Each rear corner of a wood stove stands on a post that also covers the edges of the shell. Two go into every stove, so 4,000 are needed a year.

**Interfaces**, from the floor and from the corner's two outer faces:
- It starts at 5 mm, above a levelling foot whose axis is 16 mm from both faces, and ends under the top frame at 836.5 mm.
- A foot plate, 29 mm square and 5 mm thick, is welded between the legs at 5 to 10 mm, before the coat, and carries the foot's nut.
- M5 screws enter from behind, 19 mm from the side face, at 110.75, 350.75, 490.75 and 730.75 mm.
- The side panel's bent corner lies inside the post, with an outer radius of 4.8 mm.
- The upper two screws hold the hot inner body. It grows by 1.2 mm between them and must be free to do so.

**Load:** on an uneven floor one post may carry half the stove and its contents, 720 N.

**Surroundings:** up to 150 °C, in plain view, wiped with wet cloths.

A plain angle covers both panel edges and leaves its inside open for the foot. I bend it from 1.5 mm DC01 and enamel it. The legs are 42 mm along the side and 36 mm along the back. With about 102 mm² of section left at a screw hole, 720 N gives 7 MPa of plain compression. The foot's axis lies about 8 mm and 3 mm off that section's centroid, and the bending brings the edge of the back leg to about 23 MPa, even if the shell gives no support. DC01 may yield from 140 MPa, so the post holds.

The inside bend radius is 4 mm. The panel's corner is rounder, at 4.8 mm, so the panel lies flat against both legs.

The four holes are 6.6 mm for M5 screws. That gives 0.8 mm each way, or 1.6 mm between two screws, against 1.2 mm of growth.

The holes lie at ±70 and ±310 mm from the middle of the 831.5 mm length. With no holes in the side leg, the piece turned end for end fits the other corner. One blank and one bending set-up serve both.

CAD program (OpenSCAD, mm):

```openscad
// Rear post; z = 0 is the middle of its length, 420.75 mm above the floor.

$fn = 96;

SHEET = 1.5;
PLATE = 5;
M6_HOLE = 6.6;
HEIGHT = 855;
HALF = 428;
HOB_ROPE_SET = 12;
BODY_TOP = HEIGHT - PLATE - HOB_ROPE_SET - SHEET;
POST_W = 32;
POST_D = 42;
POST_R = 4;
FOOT_H = 5;
POST_MID = (FOOT_H + BODY_TOP) / 2;
REAR_SCREW_X = 409;
REAR_SCREW_Z = [-310, -70, 70, 310];  // about the post's middle
eps = 0.01;

// Rectangle from the origin, rounded only at the origin
module rounded_corner(w, d, r) {
    hull() {
        translate([r, r]) circle(r = r);
        polygon([[w, 0], [w, d], [0, d]]);
    }
}

module profile() {
    difference() {
        rounded_corner(POST_W + 4, POST_D, POST_R + SHEET);
        translate([SHEET, SHEET])
            rounded_corner(POST_W + 4, POST_D, POST_R);
    }
}

module post() {
    difference() {
        translate([0, 0, FOOT_H - POST_MID])
            linear_extrude(height = BODY_TOP - FOOT_H)
                profile();

        for (z = REAR_SCREW_Z)
            translate([HALF - REAR_SCREW_X, -eps, z])
                rotate([-90, 0, 0])
                    cylinder(h = SHEET + 2 * eps, d = M6_HOLE);
    }
}

post();
```
